A wheel in a steering servo's gear train is driven at 59:15 by a steel pinion (15 teeth, module 0.4, 20°, shift +0.4) 14.8 mm away, and must deliver 0.51 N m to a second pinion that sits higher on the same axis. With zero at the lower edge of the mesh, the driving teeth reach 2.6 mm; a fixed hood and post stand on the axis, within 5.2 mm of it up to 2.2 mm and within 2.8 mm up to 5.6 mm; and the second pinion offers a knurled 4.9 mm stub from 5.9 to 8 mm. Another gear, 10.6 mm across, turns 14.8 mm away above 2.9 mm, and a wide one passes over everything at 8.4 mm. It runs greased at up to 570 rpm; 10,000 a year.

The teeth have to be low and the drive has to leave high, with a fixed post in between. A flat wheel can't do that, so this one is a bell over the post.

The 59 teeth are 24.1 mm over the tips and 2.5 mm wide, which keeps them 0.4 mm under the neighbouring gear. Above them the bell narrows to 15 mm and passes that gear with about 2 mm to spare. Its 11 mm bore clears the hood by 0.3 mm. A 2 mm web closes the top at 8 mm, 0.4 mm below the wide gear, and its 4.86 mm hole takes the stub as a press fit, with a chamfered mouth to start it.

The tooth force is 0.51 / 0.0118 = 43 N, which brass can carry against a steel pinion. Free-cutting brass also turns and bores quickly from bar, and the teeth at the open end are easy to hob. The price is wear: in hard use these teeth will go before steel ones.

The part in CadQuery (millimetres):

```python
"""Second wheel."""

import math
import cadquery as cq

LEAD_IN = 0.3
MESH_2 = 0.4, 15, 59, 0.4, -0.4  # gear 1 to gear 2
PRESSURE_ANGLE, BACKLASH = 20, 0.03
STUB_PRESS = 0.04
WHEEL_2_FACE, BELL_D, BELL_BORE, BELL_H, BELL_WEB = 2.5, 15, 11, 8, 2
STUB_2_D = 4.9
WHEEL_MOUTH = 0.25


def wheel_of(mesh):
    return mesh[0], mesh[2], mesh[4]


def tip_d(module, teeth, shift):
    return module * (teeth + 2 + 2 * shift)


def polar(radius, angle):
    return radius * math.cos(angle), radius * math.sin(angle)


def gear_outline(module, teeth, shift):
    """Involute teeth with round roots; one tooth points to +x."""
    alpha = math.radians(PRESSURE_ANGLE)
    base, tip = module * teeth / 2 * math.cos(alpha), tip_d(module, teeth, shift) / 2
    root, foot = tip - 2.25 * module, tip - 2.02 * module

    def half_tooth(radius):
        roll = math.acos(min(base / radius, 1))
        on_pitch = (math.pi / 2 + 2 * shift * math.tan(alpha) - BACKLASH / module) / teeth
        return on_pitch + math.tan(alpha) - alpha - math.tan(roll) + roll

    radii = [foot + (tip - foot) * k / 5 for k in range(6)]
    step = 2 * math.pi / teeth
    outline = cq.Workplane("XY").moveTo(*polar(foot, -half_tooth(foot)))
    for at in (k * step for k in range(teeth)):
        rising = [polar(r, at - half_tooth(r)) for r in radii]
        falling = [polar(r, at + half_tooth(r)) for r in reversed(radii)]
        outline = (
            outline.spline(rising[1:], includeCurrent=True)
            .threePointArc(polar(tip, at), falling[0])
            .spline(falling[1:], includeCurrent=True)
            .threePointArc(polar(root, at + step / 2), polar(foot, at + step - half_tooth(foot)))
        )
    return outline.close()


bell = cq.Workplane("XY").circle(BELL_D / 2).extrude(BELL_H)

wheel = (
    gear_outline(*wheel_of(MESH_2))
    .extrude(WHEEL_2_FACE)
    .union(bell)
    .faces(">Z")
    .edges()
    .chamfer(LEAD_IN)
)
wheel = wheel.cut(cq.Workplane("XY").circle(BELL_BORE / 2).extrude(BELL_H - BELL_WEB))

result = (
    wheel.faces(">Z")
    .workplane(origin=(0, 0, BELL_H))
    .cskHole(STUB_2_D - STUB_PRESS, STUB_2_D + 2 * WHEEL_MOUTH, 90)
)
```
